Round the base of a robot, a drum guards a moving loop of 60 mm cable conduit, whose outside sweeps a radius of 288 mm. This part is one half of it; the other half is its mirror image. Heights are from the floor, angles from the front.

It seats on a cast rim of 310 mm radius above a foot 40 mm high, with M6 threads at 54 mm height and 12°, 56°, 100° and 144°. A turning disc starts at 499 mm. Joint straps inside, at front and back, have an M6 thread 3° from either joint at 385 mm height. At the back a post 270 mm wide and 360 mm high, with a 3 mm lid, comes through the wall. The loop rubs on the inside and holds 400 V motor cables, so each half is earthed by its screw at 12°, whose serrated lock washer bites through the paint. The drum must come off for cable work, and 1,200 are wanted annually.

I split the drum so that it comes off sideways, without lifting the robot. Each half is a laser-cut sheet of 5052 aluminium rolled to 315 mm outside radius, then powder-coated. Cutting the holes and the notch flat, before rolling, saves any later machining.

The sheet is 5 mm thick, because the wall stands 436 mm above its only row of base screws and the conduit pushes on it from inside. In aluminium one half weighs a little over 5 kg, an easy lift for one fitter. The inner face, at 310 mm, gives the loop 22 mm to move outward.

It runs from 42 to 490 mm, clear of the foot by 2 mm and of the turning disc by 9. From 154° back to the joint it starts only at 366 mm, which passes the post with about 1 mm at the side and the lid with 3 mm above. The ends stop 0.2° short, so the halves never jam against each other.

The model, in OpenSCAD:

```openscad
// Left drum half.

$fn = 96;

CLEAR_M6 = 6.6;
DRUM_R = 315;  // the conduit loop slides on its inside
DRUM_SHEET = 5;
DRUM_LOW = 42;
DRUM_HIGH = 490;
DRUM_SCREW_Z = 54;
DRUM_SCREW_ANGLES = [12, 56, 100, 144];
DRUM_SEAM = 0.2;
STRAP_Z = 385;
STRAP_HOLE = 3;
POST_HIGH = 360;

DRUM_NOTCH = 154;  // the post passes through the back of the drum
DRUM_NOTCH_Z = POST_HIGH + 6;
DRUM_HOLES = [
    for (a = DRUM_SCREW_ANGLES) [a, DRUM_SCREW_Z],
    [STRAP_HOLE, STRAP_Z],
    [180 - STRAP_HOLE, STRAP_Z]
];

eps = 0.01;

function polar(r, angle) = [r * cos(angle), r * sin(angle)];

// A wedge from the axis, between two angles, that reaches beyond radius r.
module sector(r, first, last) {
    polygon([
        [0, 0],
        polar(2 * r, first),
        polar(2 * r, (first + last) / 2),
        polar(2 * r, last)
    ]);
}

// Part of a rolled cylinder, of outer radius r, between two angles.
module shell(r, thick, first, last, z0, z1) {
    translate([0, 0, z0])
        linear_extrude(height = z1 - z0)
            intersection() {
                // half a facet of turn puts the middle of a flat at every whole degree
                rotate(0.5)
                    difference() {
                        circle(r, $fn = 360);
                        circle(r - thick, $fn = 360);
                    }
                sector(r, first, last);
            }
}

// A hole that looks outward at that angle and height, from z0 to z1 about radius r.
module radial_hole(d, r, angle, z, z0, z1) {
    rotate([0, 0, angle])
        translate([r + z0, 0, z])
            rotate([0, 90, 0])
                cylinder(h = z1 - z0, d = d);
}

difference() {
    shell(DRUM_R, DRUM_SHEET, DRUM_SEAM, 180 - DRUM_SEAM, DRUM_LOW, DRUM_HIGH);

    translate([0, 0, DRUM_LOW - eps])
        linear_extrude(height = DRUM_NOTCH_Z - DRUM_LOW + eps)
            sector(DRUM_R, DRUM_NOTCH, 190);

    for (h = DRUM_HOLES)
        radial_hole(CLEAR_M6, DRUM_R, h[0], h[1], -DRUM_SHEET, 2);
}
```
